A robot's side brush swings out on a geared arm. Design the arm's upper shell. Datum: pivot axis and chassis underside; angles clockwise from the pivot-to-brush line, seen from above.

- Chassis: floor 2.4 thick with a 28.6 mm hole. A slot to radius 20.4 ends at 13.9° and 82.1° with the arm out. The swing is 56°.
- Motor, 24.4 mm, on the pivot, standing up through the hole; two M2 screws 17 apart.
- 2 mm gear pins: 15 and 36 mm out at 8.7°, and 54 out at 0°. The last two wheels have radii of 17.3 and 15.
- Swing pinion: 12 teeth, module 0.8, 21.6 mm from the pivot, opposite the brush (162.5° anticlockwise), 0.9 to 4.9 below the datum; 0.21 N·m at the arm, and 0.33 N·m when its motor stalls at the inner stop.
- A spring leg pushes at radius 18.4, 25°, 4.5 above.
- A nylon lower shell is welded on 11.1 below.
- An 18 mm aluminium badge, 0.46 thick, is glued on the roof over the brush, 0.6 below.
- Furniture knocks, dust. 300,000 a year.

Nylon suits a part that is knocked, turns in a plain bearing and has gear teeth. It also welds to the lower shell, so bearing, teeth and stop can all be one moulding.

A 28.3 mm collar runs in the floor's hole and surrounds the motor, which saves a separate upper pivot. The sector has teeth of a 42-tooth gear, because 0.8 × (12 + 42) / 2 = 21.6 mm. Its teeth carry 0.21 / 0.0168 = 12.5 N on the way, and 0.33 / 0.0168 = 19.6 N when the motor stalls at the stop.

A lug 12° wide stands in the chassis slot of 68.2° and so stops the arm at both ends of its 56°. The post for the spring's leg rises from this lug, through the same slot.

The shell follows the gears in a smooth belt, with 1.7 mm walls and a 2 mm roof. Deep bosses grip the second gear's pin and the brush's pin. The first pin only locates in a shallow hole, as the lower shell holds it. A step round the rim takes the weld.

The model, in FreeCAD:

```python
"""Brush arm. The pivot is the origin, x runs to the brush and angles count anticlockwise. z counts up from the ground: the chassis floor's underside is at 32.6 and its top at FLOOR."""

import math
import FreeCAD as App
import Part
from FreeCAD import Vector

DRAFT = 0.6
FLOOR = 35
SHIFT, BACKLASH, PINION_Z, GEAR_Z = 0.3, 0.14, 12, 48
MODULES = (0.5, 0.7, 0.8)
PIN_SEAT = 1.98
GEAR_GATE_R = 3
GEAR_X = [sum(MODULES[:k + 1]) * (PINION_Z + GEAR_Z) / 2 for k in range(3)]  # 15, 36 and 60 from the motor
PLATE = 2
MOTOR_D, MOTOR_SCREWS = 24.4, (Vector(0, 8.5, 0), Vector(0, -8.5, 0))
BRUSH_ARM = 54
BRUSH_OUT = 17.5
BRUSH_SWING = 56
BRUSH_TOP = 32
BRUSH_SPLIT = 21.5
BRUSH_TEETH = 36
SECTOR_TEETH = 42
BRUSH_LAST = MODULES[2] * (PINION_Z + BRUSH_TEETH) / 2
BRUSH_KINK = -math.degrees(math.acos((GEAR_X[1] ** 2 + BRUSH_ARM ** 2 - BRUSH_LAST ** 2) / (2 * GEAR_X[1] * BRUSH_ARM)))
BRUSH_SECTOR_Z = (28, 31)
COIL_WIRE = 1.1
COIL_A = -19
COIL_Z = 37.1
COIL_BEND = 2.5
COIL_PEG_R = 18.3
BADGE_D = 18
BRUSH_LUG = (-26, -14)
BRUSH_LUG_R = 20

ORIGIN = Vector(0, 0, 0)
Z_AXIS = Vector(0, 0, 1)


def polar(r, a, about=ORIGIN):
    return about + Vector(r * math.cos(math.radians(a)), r * math.sin(math.radians(a)), 0)


def turned_by(point, a):
    return polar(math.hypot(*point), a + math.degrees(math.atan2(point[1], point[0])))


def heading(a, b):
    return math.degrees(math.atan2(b.y - a.y, b.x - a.x))


def belt(*circles):
    """The outline of a belt round circles (centre, radius), listed anticlockwise."""
    pairs = list(zip(circles, circles[1:] + circles[:1]))
    ways = [heading(a[0], b[0]) - math.degrees(math.acos((a[1] - b[1]) / (b[0] - a[0]).Length)) for a, b in pairs]
    edges = []
    for (a, b), before, way in zip(pairs, ways[-1:] + ways[:-1], ways):
        edges.append(Part.Arc(*[polar(a[1], before + (way - before) % 360 * k / 2, a[0]) for k in range(3)]).toShape())
        edges.append(Part.LineSegment(polar(a[1], way, a[0]), polar(b[1], way, b[0])).toShape())
    return Part.Wire(edges)


def sector(r0, r1, a0, a1):
    def arc(r, a, b):
        return Part.Arc(polar(r, a), polar(r, (a + b) / 2), polar(r, b)).toShape()

    return Part.Face(Part.Wire([
        arc(r1, a0, a1),
        Part.LineSegment(polar(r1, a1), polar(r0, a1)).toShape(),
        arc(r0, a1, a0),
        Part.LineSegment(polar(r0, a0), polar(r1, a0)).toShape(),
    ]))


def toothed(teeth, module, shift):
    """An involute spur gear with a tooth on +x."""
    pitch, pressure = teeth * module / 2, math.radians(20)
    base, tip, root = pitch * math.cos(pressure), pitch + module * (1 + shift), pitch - module * (1.25 - shift)

    def involute(a):
        return math.tan(a) - a

    def half(r):
        return math.degrees((math.pi / 2 + 2 * shift * math.tan(pressure) - BACKLASH / 2) / teeth + involute(pressure) - involute(math.acos(base / max(r, base))))

    radii, edges = (root, (root + tip) / 2 + 0.1 * module, tip), []
    for a in (360 * k / teeth for k in range(teeth)):
        up = [polar(r, a - half(r)) for r in radii]
        down = [polar(r, a + half(r)) for r in radii[::-1]]
        edges += [
            Part.Arc(*up).toShape(),
            Part.LineSegment(up[2], down[0]).toShape(),
            Part.Arc(*down).toShape(),
            Part.LineSegment(down[2], polar(root, a + 360 / teeth - half(root))).toShape(),
        ]
    return Part.Face(Part.Wire(edges))


def prism(face, z0, z1):
    return face.translated(Vector(0, 0, z0)).extrude(Vector(0, 0, z1 - z0))


def disc(d, at, z0, z1):
    """A round solid that has the diameter at z0 and narrows by the draft toward z1; walls up to 3 deep stay straight."""
    depth = abs(z1 - z0)
    if depth <= 3:
        return bore(d, at, z0, z1)
    narrow = depth * math.tan(math.radians(DRAFT))
    return Part.makeCone(d / 2, d / 2 - narrow, depth, Vector(at.x, at.y, z0), Vector(0, 0, z1 - z0))


def bore(d, at, z0, z1):
    """Pin holes and small seats, without draft."""
    return Part.makeCylinder(d / 2, abs(z1 - z0), Vector(at.x, at.y, min(z0, z1)))


def ring(d0, d1, at, z0, z1):
    return bore(d1, at, z0, z1).cut(bore(d0, at, z0, z1))


BRUSH_GEARS = [polar(x, BRUSH_KINK) for x in GEAR_X[:2]]
BRUSH_AXIS = Vector(BRUSH_ARM, 0, 0)


def swing_sector(teeth, toward, swing, inner):
    """The teeth that a swing pinion runs through, from a gap that points toward it."""
    pitch = 360 / teeth
    gear = toothed(teeth, MODULES[2], -SHIFT).rotated(ORIGIN, Z_AXIS, toward + pitch / 2)
    return gear.common(sector(inner, teeth * MODULES[2], toward - 2 * pitch, toward + pitch * math.ceil(swing / pitch + 1))).Faces[0]


def arm_outline(grow):
    return belt((ORIGIN, 14.4 + grow), (BRUSH_GEARS[1], 19.7 + grow), (BRUSH_AXIS, 17.4 + grow))


def arm_body(grow, z0, z1):
    """The arm's outline at z0, narrowed by the draft toward z1."""
    narrow = (z1 - z0) * math.tan(math.radians(DRAFT))
    low = arm_outline(grow).translated(Vector(0, 0, z0))
    high = arm_outline(grow - narrow).translated(Vector(0, 0, z1))
    return Part.makeLoft([low, high], True, True)


def make_brush_arm():
    under, toward = BRUSH_TOP - PLATE, 180 - BRUSH_OUT

    p = arm_body(0, BRUSH_SPLIT, BRUSH_TOP)
    p = p.makeChamfer(0.8, [e for e in p.Edges if e.CenterOfMass.z > BRUSH_TOP - 0.01])
    p = p.fuse(prism(swing_sector(SECTOR_TEETH, toward, BRUSH_SWING, 13.5), *BRUSH_SECTOR_Z))
    p = p.cut(arm_body(-1.7, BRUSH_SPLIT, under))

    peg = turned_by((COIL_PEG_R, COIL_WIRE / 2 + 1.5 - COIL_BEND), COIL_A)
    for boss in (
        disc(28.3, ORIGIN, under + 0.5, FLOOR + 1.5),  # collar that runs in the floor
        prism(sector(13, BRUSH_LUG_R, *BRUSH_LUG), BRUSH_TOP, FLOOR),
        disc(3.04, peg, FLOOR, COIL_Z + 2.5),  # the spring's leg pushes here
        disc(5, BRUSH_GEARS[1], under, under - 4.85),
        disc(5, BRUSH_AXIS, under, under - 4.85),
        ring(BADGE_D + 0.2, BADGE_D + 2, BRUSH_AXIS, BRUSH_TOP, BRUSH_TOP + 0.4),
    ):
        p = p.fuse(boss)

    pockets = [
        disc(MOTOR_D + 0.5, ORIGIN, FLOOR + 1.5, BRUSH_TOP),
        bore(6.1, ORIGIN, BRUSH_TOP, under),
    ]
    pockets += [bore(2.2, at, BRUSH_TOP, under) for at in MOTOR_SCREWS]
    pockets += [
        prism(Part.Face(arm_outline(-0.9)), BRUSH_SPLIT, BRUSH_SPLIT + 1),  # step for the weld
        bore(2.05, BRUSH_GEARS[0], under, under + 1),
        # ring groove in which the gate mark on the gear runs free
        ring(2 * GEAR_GATE_R - 2.2, 2 * GEAR_GATE_R + 2.6, BRUSH_GEARS[0], under, under + 0.45),
        bore(PIN_SEAT, BRUSH_GEARS[1], under - 4.85, under + 0.2),
        bore(PIN_SEAT, BRUSH_AXIS, under - 4.85, under + 1),
    ]
    for pocket in pockets:
        p = p.cut(pocket)
    return p.removeSplitter()


result = make_brush_arm()
Part.show(result)
```
